A diffusion pump's body is cooled by water running round its outside. This part cools the upper body. Heights are from the pump's base, radii from its axis.

- Body surface: a cylinder of radius 125 from height 428 to about 497, then a 45° cone narrowing upward to a neck of radius 79.5.
- Lower end: meets a 10 × 1 mm tube at the front, height 428, centreline radius 130, rising anticlockwise seen from above. A curved liner, 7.94 mm outside, reaches 11 mm into each.
- Upper end: a return bend of 10 × 1 mm tube, joined by a 12 mm long sleeve bored 10.1 mm. It leads to a pipe that leaves the body at height 469, parallel to the radius 47° right of the front and 14 mm from it, on the side toward the front. Both ends must be parallel.
- A loose flange ring, radius 90.5 to 112.5, rests with its underside at height 531.3.
- Water: 130 l/h, up to 5 bar.
- 300 a year.

The tube has to hug a cylinder and then a cone, and end pointing outward. I bend it from 10 × 1 mm stainless 304, the size at both joints; 5 bar puts only 0.5 × 4/1 = 2 MPa in its wall.

It makes 3¾ turns: 2¾ on the cylinder at a pitch of 25 mm, and one on the cone at 29 mm. On the cone the radius steps down by quarter turns, so the bender needs only plain arcs. The top of the tube ends at 531.0 mm, just below the resting ring.

A flat 76° bend of 126 mm radius then leads the tube off the cone. After 54 mm of straight, a reverse bend of 29° turns it parallel to the pipe it leads to. Its 45 mm radius is 4.5 tube diameters. The last 8 mm is straight, because the sleeve takes 6 mm. The lower end stays curved to suit the liner.

The part in CadQuery (millimetres):

```python
"""Upper coil.

The origin is the middle of the tube at its lower end, 428.25 above the pump's base
and 129.8 in front of its axis; x points right, y to the rear and z up.
"""

from itertools import accumulate, groupby
from math import hypot, sqrt
import cadquery as cq

WALL, BORE_R, BULGE_R = 2, 77.5, 123
FLARE_Z = 272
BULGE_Z = 428
SHOULDER_Z = 497
PIPE_D, PIPE_WALL, BRAZE = 10, 1, 0.05
LIE = PIPE_D / 2 + BRAZE  # from a wall to the middle of the pipe on it
COIL_Z = 202
PITCHES = [27] * 10 + [25.4] * 25 + [25] * 11 + [29] * 4  # by quarter turns: barrel, flare, bulge, shoulder
BUTT = 35  # the spiral is two lengths of stepped quarter turns, which meet at this one
LEAD_ANGLE, LEAD_R, LEAD_L = 76, 126, 54
LEAD_BEND = 45  # the lead ends parallel to the pipe it leads to, so that the return bend slides into a sleeve on each
LEG_ANGLE = 47
STUB = 8


def advance(move):
    word, size, *bend = move
    if word == "FEED":
        return cq.Location((size, 0, 0))
    if word == "TURN":
        return cq.Location((0, 0, 0), (1, 0, 0), size)
    r, pitch = bend
    return cq.Location((0, r, pitch * size / 360), (0, 0, 1), size) * cq.Location((0, -r, 0))


def stations(moves):
    return list(accumulate(moves, lambda place, move: place * advance(move), initial=cq.Location()))


def coil_r(z):
    """From the axis to the middle of a pipe that lies on the body at height z."""
    slope, off = (BULGE_R - BORE_R) / (BULGE_Z - FLARE_Z), WALL + LIE
    on_flare = BORE_R + slope * (z - FLARE_Z) + off * hypot(1, slope)
    on_shoulder = BULGE_R + SHOULDER_Z - z + off * sqrt(2)
    return min(max(BORE_R + off, on_flare), BULGE_R + off, on_shoulder)


def windings(first, last):
    """Quarter turns that follow the body; each takes the mean radius of its two neighbours."""
    tops = accumulate(p / 4 for p in PITCHES)
    middles = [COIL_Z + top - p / 8 for top, p in zip(tops, PITCHES)]
    radii = [coil_r(z) for z in (COIL_Z, *middles, middles[-1] + PITCHES[-1] / 4)]
    quarters = [((a + b) / 2, p) for a, b, p in zip(radii, radii[2:], PITCHES)]
    return [("BEND", 90 * len(list(run)), r, p) for (r, p), run in groupby(quarters[first:last])]


UPPER_COIL = [*windings(BUTT, None), ("BEND", LEAD_ANGLE, LEAD_R, 0), ("FEED", LEAD_L),
              ("TURN", 180), ("BEND", LEAD_ANGLE - LEG_ANGLE, LEAD_BEND, 0), ("FEED", STUB)]
ALONG = cq.Plane(origin=(0, 0, 0), xDir=(0, 0, -1), normal=(1, 0, 0))


def pipe_path(size, r, pitch):
    if pitch:
        arc = cq.Wire.makeHelix(pitch, pitch * size / 360, r)
    else:
        arc = cq.Edge.makeCircle(r, angle1=0, angle2=size)
    return arc.moved(cq.Location((0, r, 0), (0, 0, 1), -90))


def pipe_length(word, size, *bend):
    section = cq.Workplane(ALONG).circle(PIPE_D / 2).circle(PIPE_D / 2 - PIPE_WALL)
    if word == "FEED":
        return section.extrude(size)
    return section.sweep(pipe_path(size, *bend), isFrenet=True, clean=False)


def make_pipe(moves):
    lengths = [pipe_length(*move).solids().val().moved(place)
               for move, place in zip(moves, stations(moves)) if move[0] != "TURN"]
    return cq.Workplane(obj=lengths[0].fuse(*lengths[1:], glue=True, tol=0.001))


result = make_pipe(UPPER_COIL)
```
